This tray sits on top of a six-legged robot's body and carries the main circuit board and the stop switch. Datum: the centre of the face it rests on; x to the right, y along the body.

- Below: a frame 38 × 77 mm, with M2 screws at x ±15.5, y ±35.
- Above: four M3 posts, 5.5 mm across flats, at x ±35.5, y −57.5 and 43. They stand 5 mm above the datum. The 78 mm wide board's underside is at 31.8 mm.
- Stop switch: a snap-in rocker, rim 31 × 25 mm, cut-out 28.5 × 22 mm, for panels of 0.8 to 3 mm. It reaches 17 mm behind the panel's outer face, plus its terminals. It must face left, near the middle of the body, and be easy to hit.
- Ribbon leads rise from below on both sides, outside x ±20, on their way to the board.

Two a year, used indoors.

Switch, leads and posts compete for the same floor, so the layout starts with the switch. It sits in the left wall at y 22. There the 15.4 mm wall rises to a panel 29 mm high, which holds the 22 mm cut-out and stays below the board. The wall is 2.4 mm, thinned to 1.8 mm where the snaps grip.

The switch and its terminals fill the floor behind it, so the left side has one lead window, 55 mm long. The right side has two, of 49 and 34 mm. All are 17 mm wide, from x 20 to 37.

Four 9 mm bosses raise the 3.2 mm floor to the posts' 5 mm seats. The outline, 84 × 126 mm, takes in all four posts.

It is filament-printed in ABS on its floor; only the switch's cut-out needs support.

The model, in FreeCAD:

```python
"""Tray."""

import FreeCAD as App
import Part
from FreeCAD import Vector

M2_CLEAR = 2.4
M3_CLEAR = 3.4
STRAP_W = 4.5
STRAP_SLOTS = ((27, 4.5), (12, 9))
DECK_HOLE_X = 15.5
DECK_HOLE_Y = 35
TRAY_W, TRAY_L, TRAY_H, TRAY_WALL, TRAY_FLOOR, TRAY_CORNER = 84, 126, 15.4, 2.4, 3.2, 4
WINDOW_X, WINDOW_W, WINDOWS = 28.5, 17, ((1, -27.5, 49), (1, 20, 34), (-1, -24.5, 55))  # side, place along the spine, length
STAND_X = 35.5
STAND_Y = (-57.5, 43)
STAND_SEAT = 5
SWITCH_Y, SWITCH_Z, SWITCH_PANEL_W, SWITCH_PANEL_H, SWITCH_PANEL_T = 22, 14.5, 38, 29, 1.8  # the stop, in the left wall
ROCKER_L = 31
ROCKER_CUT_L = 28.5
ROCKER_CUT_W = 22
STANDS = [(side * STAND_X, y) for side in (1, -1) for y in STAND_Y]
X_AXIS = Vector(1, 0, 0)
Z_AXIS = Vector(0, 0, 1)


def block(x, y, z):
    """A box between limits; a single number is a width about the middle."""
    x, y, z = (sorted(v) if isinstance(v, tuple) else (-v / 2, v / 2) for v in (x, y, z))
    return Part.makeBox(x[1] - x[0], y[1] - y[0], z[1] - z[0], Vector(x[0], y[0], z[0]))


def rounded(box, axis, radius):
    """The box with its edges along the axis rounded."""
    edges = [e for e in box.Edges if e.tangentAt(e.FirstParameter).cross(axis).Length < 1e-6]
    return box.makeFillet(radius, edges)


tray = rounded(block(TRAY_W, TRAY_L, (0, TRAY_H)), Z_AXIS, TRAY_CORNER)
tray = tray.makeChamfer(0.5, [e for e in tray.Edges if e.BoundBox.ZLength < 0.01])
tray = tray.cut(rounded(
    block(TRAY_W - 2 * TRAY_WALL, TRAY_L - 2 * TRAY_WALL, (TRAY_FLOOR, TRAY_FLOOR + TRAY_H)),
    Z_AXIS, TRAY_CORNER - TRAY_WALL))

# panel of the stop switch
panel = rounded(block((0, TRAY_WALL), SWITCH_PANEL_W, (TRAY_FLOOR, SWITCH_PANEL_H)), X_AXIS, 2)
tray = tray.fuse(panel.translated(Vector(-TRAY_W / 2, SWITCH_Y, 0))).removeSplitter()

# rocker switch cut-out 28.5 x 22, 0.2 longer for a panel over 1.5, and seats of its snaps
switch = Vector(-TRAY_W / 2, SWITCH_Y, SWITCH_Z)
tray = tray.cut(block((0, TRAY_WALL), ROCKER_CUT_L + 0.2, ROCKER_CUT_W).translated(switch))
tray = tray.cut(block((SWITCH_PANEL_T, TRAY_WALL), ROCKER_L, ROCKER_CUT_W).translated(switch))

stands = [Part.makeCylinder(4.5, STAND_SEAT - TRAY_FLOOR, Vector(x, y, TRAY_FLOOR)) for x, y in STANDS]
tray = tray.fuse(stands).removeSplitter()

openings = []
for side, y, length in WINDOWS:  # the leads come up through these
    window = rounded(block(WINDOW_W, length, (0, STAND_SEAT)), Z_AXIS, 3)
    openings.append(window.translated(Vector(side * WINDOW_X, y, 0)))
for i in range(4):
    slot = block(STRAP_W, STRAP_SLOTS[1][1], (0, STAND_SEAT))
    openings.append(slot.translated(Vector(0, (i - 1.5) * 2 * STRAP_SLOTS[0][0] / 3, 0)))
for x in (-DECK_HOLE_X, DECK_HOLE_X):
    for y in (-DECK_HOLE_Y, DECK_HOLE_Y):
        openings.append(Part.makeCylinder(M2_CLEAR / 2, STAND_SEAT, Vector(x, y, 0)))
for x, y in STANDS:
    openings.append(Part.makeCylinder(M3_CLEAR / 2, STAND_SEAT, Vector(x, y, 0)))
tray = tray.cut(openings).removeSplitter()

result = tray
Part.show(result)
```
